Design the piston for a double-acting cylinder with a hard-anodised 16 H7 bore, 7 bar and a 4.6 mm stroke. The datum is its front stop face.

- The rod comes from the front: 5.96 mm in diameter, square-ended, seating 2.6 mm behind the datum.
- An M3 flanged screw from the rear holds it. The flange is 6.9 mm across and the head 1.65 mm high; a 3 × 1 O-ring seals under it.
- A 12 × 2 O-ring seals the bore.
- A ring magnet, 15 × 12 × 2, travels with the piston and may stand 0.5 mm ahead of the datum.
- Rubber rings, 11.5 mm outside and 6.3 mm inside, stop the piston at both ends with up to 140 N.
- When it is fully forward, an air hole opens into the bore 0.1 to 1.3 mm behind the datum. It must stay open.

Keep the length under 7 mm. The bore is greased for life. We make 2,000 a year.

The air hole settles the front: full diameter may not begin before 1.3 mm. A hub of 11.9 mm therefore runs 1.5 mm back. The magnet is bonded round it, with 0.5 mm of air between magnet and bore, and the stop's blow goes into the hub alone.

Behind it two 1.1 mm lands, 15.95 mm in diameter, flank a groove 12.4 mm in diameter and 2.4 mm wide. The O-ring has 1.8 mm of depth for its 2 mm cord, a 10% squeeze that keeps drag low. The piston is turned from C360 brass, so the lands can run on the greased hard coat without a guide ring.

A 6 mm pilot 2.6 mm deep centres the rod. From the rear, a 7.2 mm socket 1.5 mm deep sinks most of the screw head, and a gland 5.4 mm wide and 0.8 mm deep squeezes the small O-ring by 20%. The web under the gland is 1.2 mm. Total length is 6.1 mm.

CAD program (FreeCAD, mm):

```python
"""Piston."""

import FreeCAD as App
import Part
from FreeCAD import Vector

BORE_D = 16
GUIDE_D = 6
BREAK = 0.2  # edge break
LEAD = 0.3  # lead-in chamfer
SCREW_HOLE = 3.4
PISTON_D, PISTON_LAND = 15.95, 1.1
PISTON_HUB_D, PISTON_HUB_L = 11.9, 1.5  # the magnet is bonded round the hub; the bumper's blow goes into the hub alone
PISTON_GROOVE_D, PISTON_GROOVE_W = 12.4, 2.4  # pneumatic gland: 10% squeeze on the free cord, about 8% as stretched, 73% fill
PISTON_L = PISTON_HUB_L + 2 * PISTON_LAND + PISTON_GROOVE_W
PILOT_DEPTH = 2.6  # the rod's end seats on the pilot's floor
GLAND_D = 5.4
GLAND_DEPTH = 0.8
SOCKET_D, SOCKET_DEPTH = 7.2, 1.5  # takes the screw's head; the piston is gripped by it for fitting

piston = Part.makeCylinder(PISTON_D / 2, PISTON_L - PISTON_HUB_L, Vector(0, 0, PISTON_HUB_L))
piston = piston.makeChamfer(LEAD, [e for e in piston.Edges if isinstance(e.Curve, Part.Circle)])

# Hub for the magnet
hub = Part.makeCylinder(PISTON_HUB_D / 2, PISTON_HUB_L)
hub = hub.makeChamfer(BREAK, [e for e in hub.Edges if e.CenterOfMass.z < 0.01])
piston = piston.fuse(hub).removeSplitter()

# Groove for the piston seal
groove_base = Vector(0, 0, PISTON_HUB_L + PISTON_LAND)
groove = Part.makeCylinder(BORE_D / 2, PISTON_GROOVE_W, groove_base)
groove = groove.cut(Part.makeCylinder(PISTON_GROOVE_D / 2, PISTON_GROOVE_W, groove_base))
piston = piston.cut(groove)

# Pilot for the rod
piston = piston.cut(Part.makeCylinder(GUIDE_D / 2, PILOT_DEPTH))
piston = piston.cut(Part.makeCone(GUIDE_D / 2 + LEAD, GUIDE_D / 2, LEAD))

# Socket for the screw's head, gland and screw hole
piston = piston.cut(Part.makeCylinder(SOCKET_D / 2, SOCKET_DEPTH, Vector(0, 0, PISTON_L - SOCKET_DEPTH)))
piston = piston.cut(Part.makeCone(SOCKET_D / 2, SOCKET_D / 2 + BREAK, BREAK, Vector(0, 0, PISTON_L - BREAK)))
gland_depth = SOCKET_DEPTH + GLAND_DEPTH
piston = piston.cut(Part.makeCylinder(GLAND_D / 2, gland_depth, Vector(0, 0, PISTON_L - gland_depth)))
piston = piston.cut(Part.makeCylinder(SCREW_HOLE / 2, PISTON_L))

result = piston.removeSplitter()
Part.show(result)
```
